- Floor of an excavator's slewing upper frame; everything above stands on it. 600 a year, outdoors.
- Datum: slewing axis; (left, rearward) in mm.
- Below: bearing ring, 299.9 mm outside, 210 mm inside, six M16 on 256 mm, first at 30°; 10 kNm tipping.
- Rotary joint, 88 mm across; its 19.6 mm tongue reaches 85 mm forward and must be driven.
- Slew motor above: 100 mm spigot, four M10 on 125 mm, first at 0°, axis 242.5 mm out, 50° rearward of left. Gear distance is critical; its 95 mm pinion enters from above.
- M10: engine (±160, 348/652), radiator (285, 350/590).
- M12: counterweight (±400, 640), (±150, 784).
- M8: tanks (±280, 92), (±225/±335, −208); battery (−284, 271/449).
- Drains: (15, 500), (235, −148), (−325, −148).
- Grease: (128, 0), (−68, 188).
- Room: 875 wide, 287 ahead, 867 tail radius.

Two things must be exact here: the bearing's seat and its distance from the slew motor. Everything else can be a laser-cut hole, but for the threads, which are drilled and tapped: an M6 grease nipple's 5 mm hole is too narrow to laser through 15.9 mm. I use 15.9 mm S355 plate and weld the frame onto it first. Then a seat 300 mm across and 1.5 mm deep is milled in the underside, in the same set-up as the 100 mm motor bore. That fixes the 242.5 mm gear distance after the weld has done its pulling. The pinion drops through the same bore.

At 10 kNm the worst bearing bolt takes 4 x 10/(6 x 0.256) = 26 kN, about 166 MPa in an M16.

A 140 mm opening clears the rotary joint, and a 20 mm slot in its front edge drives the tongue. Holes of 90 mm under the sump and 44 mm under each tank let the drain plugs be reached from below.

The plate is 865 mm wide with rounded corners, so it stays inside the covers and the tail circle.

The part in CadQuery (millimetres):

```python
"""Base plate. x is left, y rearward, z up from the ground; the slewing axis is at y = -70, the underside at z = 424."""

from math import cos, radians, sin
import cadquery as cq

SKIN = 1.21
SHEET = 1.9
P16 = 15.88
SPACER = 15.5
STANDOFF = 46.5
NIPPLE = 6
SLEW_Y = -70
BASE_Z = 424
MODULE = 5
RING_TEETH = 80
PINION_TEETH = 17
PINION_AT = 50
INNER_PCD = 256
SLEW_PCD = 125
SLEW_BOLT, RACE_D, RACE_BORE, RACE_SEAT, MOTOR_SPIGOT = 16, 300, 210, 1.5, 100  # the seats are milled after welding
SLEW_GREASE = [(INNER_PCD / 2, 0), (-68, 188)]  # over the raceway's grease way and over the teeth
WALL_X = 385
WALL_Y = -340
DIMPLE = 5
COVER_X, COVER_Y, CORNER_R = WALL_X + STANDOFF + DIMPLE + SKIN, WALL_Y - SPACER - SHEET, 88
TAIL_Y = 753
TAIL_R = 200
WEIGHT_SCREWS = [(s * x, y) for s in (1, -1) for x, y in ((400, 570), (150, 714))]
CRANK = (430, 640)
MOUNT_X = 160
MOUNTS = [(x, CRANK[0] + s * 152) for s in (-1, 1) for x in (-MOUNT_X, MOUNT_X)]
SUMP_PLUG = (15, CRANK[0])
TANK_AT = (280, -128)
TANK_FEET = [(0, 150), (55, -150), (-55, -150)]
DRAIN = (-45, -90)
BATTERY = (166, 126, 175)
BATTERY_AT = (-284, 290)
RADIATOR_SCREWS = [(285, 280), (285, 520)]
STRAP_SCREWS = [(0, s * (BATTERY[1] / 2 + 26)) for s in (1, -1)]


def polar(r, angle, at=(0, 0)):
    return at[0] + r * cos(radians(angle)), at[1] + r * sin(radians(angle))


def ring_of(pcd, count, start=0, at=(0, 0)):
    return [polar(pcd / 2, start + 360 * k / count, at) for k in range(count)]


def placed(at, points):
    return [(at[0] + px, at[1] + py) for px, py in points]


SLEW = (0, SLEW_Y)
PINION = polar(MODULE * (RING_TEETH + PINION_TEETH) / 2, PINION_AT, SLEW)
TANKS = [(s * TANK_AT[0], TANK_AT[1]) for s in (1, -1)]
SLEW_SCREWS = ring_of(SLEW_PCD, 4, at=PINION)
TANK_SCREWS = [p for tank in TANKS for p in placed(tank, TANK_FEET)]
DRAINS = [p for tank in TANKS for p in placed(tank, [DRAIN])]

x, front, rear = COVER_X - 5, COVER_Y + 5, TAIL_Y - 16
base = (
    cq.Workplane("XY", origin=(0, (front + rear) / 2, BASE_Z))
    .rect(2 * x, rear - front)
    .extrude(P16)
    .edges("|Z and <Y").fillet(CORNER_R - 5)
    .edges("|Z and >Y").fillet(TAIL_R - 16)
)

# drilled
base = (
    base.faces(">Z").workplane(origin=(0, 0, 0))
    .pushPoints(ring_of(INNER_PCD, 6, 30, SLEW)).hole(SLEW_BOLT + 1.5)
    .pushPoints(WEIGHT_SCREWS).hole(13.5)
    .pushPoints(MOUNTS + RADIATOR_SCREWS).hole(11)
    .pushPoints(TANK_SCREWS).hole(9)
)

# tapped
base = (
    base.faces(">Z").workplane(origin=(0, 0, 0))
    .pushPoints(SLEW_SCREWS).hole(10)
    .pushPoints(placed(BATTERY_AT, STRAP_SCREWS)).hole(8)
    .pushPoints(placed(SLEW, SLEW_GREASE)).hole(NIPPLE)
)

# openings
base = (
    base.faces(">Z").workplane(origin=(0, 0, 0))
    .pushPoints([SLEW]).hole(140)
    .pushPoints([(0, SLEW_Y - 45)]).rect(20, 90).cutBlind(-P16)
    .pushPoints([PINION]).hole(MOTOR_SPIGOT)
    .pushPoints([SUMP_PLUG]).hole(90)
    .pushPoints(DRAINS).hole(44)
)

# the race's seat and the motor's bore are cut in one set-up, which fixes the gears' distance
seat = (
    cq.Workplane("XY", origin=(0, SLEW_Y, BASE_Z))
    .circle(RACE_D / 2)
    .circle((RACE_BORE - 4) / 2)
    .extrude(RACE_SEAT)
)

result = base.cut(seat)
```
